On this clamp an M8 spindle with a pressure pad hangs between the two plates of the arm. The part wanted here sits under the arm and holds the spindle by its thread.

Datum: the arm's lower edges and the middle of its gap. The plates are 2.66 mm thick, with 8.34 mm between them and 13.66 mm over their outsides. The part slides about 35 mm along them when loose, must not turn with the spindle, and is clamped by a nut above the arm, tightened to 8 Nm at most. The pad's socket starts 15.6 mm below the arm's edges, and whatever height the part takes there is lost to height adjustment.

Work pushes the spindle upward with up to 2,500 N. Surroundings are oily, with chips. 100,000 are needed a year.

Tightening to 8 Nm pulls with about 8 / (0.2 × 0.008) = 5 kN, and the work adds 2.5 kN, so the thread must hold 7.5 kN. Sheet 1.52 mm thick has little more than one turn of M8. I draw a collar 7 mm high out of it instead. Past its rounded entry that leaves about 4.7 mm of full thread, nearly four turns. The thread then sees about 7,500 / (π × 8 × 4.7) = 63 MPa.

The collar points down, away from the arm, and leaves 8.6 mm above the pad's socket. Its outside is 9.6 mm across, wider than the arm's gap, so it cannot be drawn up between the plates.

Two lips stand up beside the arm with 0.85 mm of play each and keep the saddle from turning. It is 18 mm long.

Drawing needs soft steel, so it is DC01, stamped, drawn and tapped, then nickel plated. The thin collar is what limits the nut's torque.

CAD program (OpenSCAD, mm):

```openscad
// Lower saddle. With a drawn collar, tapped M8.
// Drawn upside down: z = 0 is at the arm's lower edges, and +Z points down, away from the arm.

$fn = 96;
eps = 0.01;

ARM_Y = 5.5;
SPINDLE_D = 8;
SADDLE_T = 1.52;
SADDLE_R = 0.8;
SADDLE_L = 18;
SADDLE_H = 5;
LIP_R = 2.6;
SADDLE_HALF = 9.2;
COLLAR_BORE = 6.6;
COLLAR_H = 7;

BEND_OUT = SADDLE_R + SADDLE_T;  // outside radius of the bends
LIP_Z = SADDLE_T - SADDLE_H;     // lower edge of the lips

function arc(c, r, a0, a1, n = 24) =
    [for (i = [0:n]) let (a = a0 + (a1 - a0) * i / n) c + r * [cos(a), sin(a)]];

// A block with its two upper corners rounded.
module arch(half, bottom, top, r) {
    hull() {
        for (s = [-1, 1])
            translate([s * (half - r), top - r])
                circle(r);
        translate([-half, bottom])
            square([2 * half, top - r - bottom]);
    }
}

// The edge view of the bent sheet.
module saddle_section() {
    difference() {
        arch(SADDLE_HALF, LIP_Z, SADDLE_T, BEND_OUT);
        arch(SADDLE_HALF - SADDLE_T, LIP_Z - 1, 0, SADDLE_R);
    }
}

// The side view, with the lips' corners rounded.
module saddle_side() {
    hull() {
        for (s = [-1, 1])
            translate([s * (SADDLE_L / 2 - LIP_R), LIP_Z + LIP_R])
                circle(LIP_R);
        translate([-SADDLE_L / 2, LIP_Z + LIP_R])
            square([SADDLE_L, SADDLE_H - LIP_R + 1]);
    }
}

// Bears on the arm at z = 0, its lips hanging down.
module saddle(hole_d) {
    difference() {
        intersection() {
            rotate([90, 0, 90])
                linear_extrude(SADDLE_L + 2, center = true)
                    saddle_section();
            rotate([90, 0, 0])
                linear_extrude(2 * SADDLE_HALF + 2, center = true)
                    saddle_side();
        }
        translate([0, 0, -eps])
            cylinder(d = hole_d, h = SADDLE_T + 2 * eps);
    }
}

module collar() {
    r = COLLAR_BORE / 2;
    bend = [r + BEND_OUT, BEND_OUT];
    rotate_extrude()
        polygon(concat(
            [[ARM_Y + 1, 0]],
            arc(bend, BEND_OUT, 270, 180),
            [[r, COLLAR_H], [r + SADDLE_T, COLLAR_H]],
            arc(bend, SADDLE_R, 180, 270),
            [[ARM_Y + 1, SADDLE_T]]
        ));
}

difference() {
    union() {
        saddle(2 * ARM_Y + 1);
        collar();
    }
    translate([0, 0, -1])
        cylinder(d = SPINDLE_D, h = COLLAR_H + 2);
}
```
